This panel closes the front of a glued plywood music box and gives the shut lid something to rest on.

Measure from the middle of its lower edge, which stands on the table.

- **Floor:** 4 mm thick, its underside level with the lower edge. Four floor tabs, each 9.4 mm wide, come through to the wall's outer face, centred 6.5 and 19.5 mm to either side.
- **Side walls:** 4 mm plywood, 38 mm high, with inner faces 56 mm apart and outer faces 64 mm apart. They will be cut to match whatever corner joint you choose.
- **Lid:** 4 mm thick. Shut, it lies on this wall's top edge, and its upper face must be level with the tops of the side walls.

The corners must hold with glue alone. Lettering is put on to order. Quantity: 100,000 a year.

The lid sets the height: 38 less 4 gives a 34 mm wall.

It is 4 mm plywood, cut by laser, which can burn the lettering as well and needs no tooling for a new name. The body is 56 mm wide and fits between the side walls. Four fingers at each end, 3.6 mm high and 4 mm long, reach the outer faces. Their centres are 6, 14.2, 22.4 and 30.6 mm up.

The upper and lower faces of the fingers give 8 x 4 x 4 = 128 mm² of glue at each corner, and they also locate the walls in height while the glue cures.

The lower edge has four slots, 9.5 mm wide and 4 mm high, for the floor's tabs. That is 0.1 mm wider than a tab, for glue.

The model, in FreeCAD:

```python
"""Front wall."""

import FreeCAD as App
import Part
from FreeCAD import Vector

PLY = 4
WIDTH = 64
HEIGHT = 38
GLUE_GAP = 0.1
FINGER, FINGER_PITCH, FIRST_FINGER, FINGERS = 3.6, 8.2, 6, 4
FINGER_HEIGHTS = [FIRST_FINGER + k * FINGER_PITCH for k in range(FINGERS)]
TAB, TAB_PITCH, TABS = 9.4, 13, 4
height = HEIGHT - PLY

wall = Part.makeBox(WIDTH - 2 * PLY, height, PLY, Vector(-WIDTH / 2 + PLY, 0, 0))
fingers = [
    Part.makeBox(WIDTH, FINGER, PLY, Vector(-WIDTH / 2, z - FINGER / 2, 0))
    for z in FINGER_HEIGHTS
]
slot = TAB + GLUE_GAP
slots = [
    Part.makeBox(
        slot, 2 * PLY, PLY,
        Vector((k - (TABS - 1) / 2) * TAB_PITCH - slot / 2, -PLY, 0),
    )
    for k in range(TABS)
]
wall = wall.multiFuse(fingers).cut(slots).removeSplitter()

result = wall
Part.show(result)
```
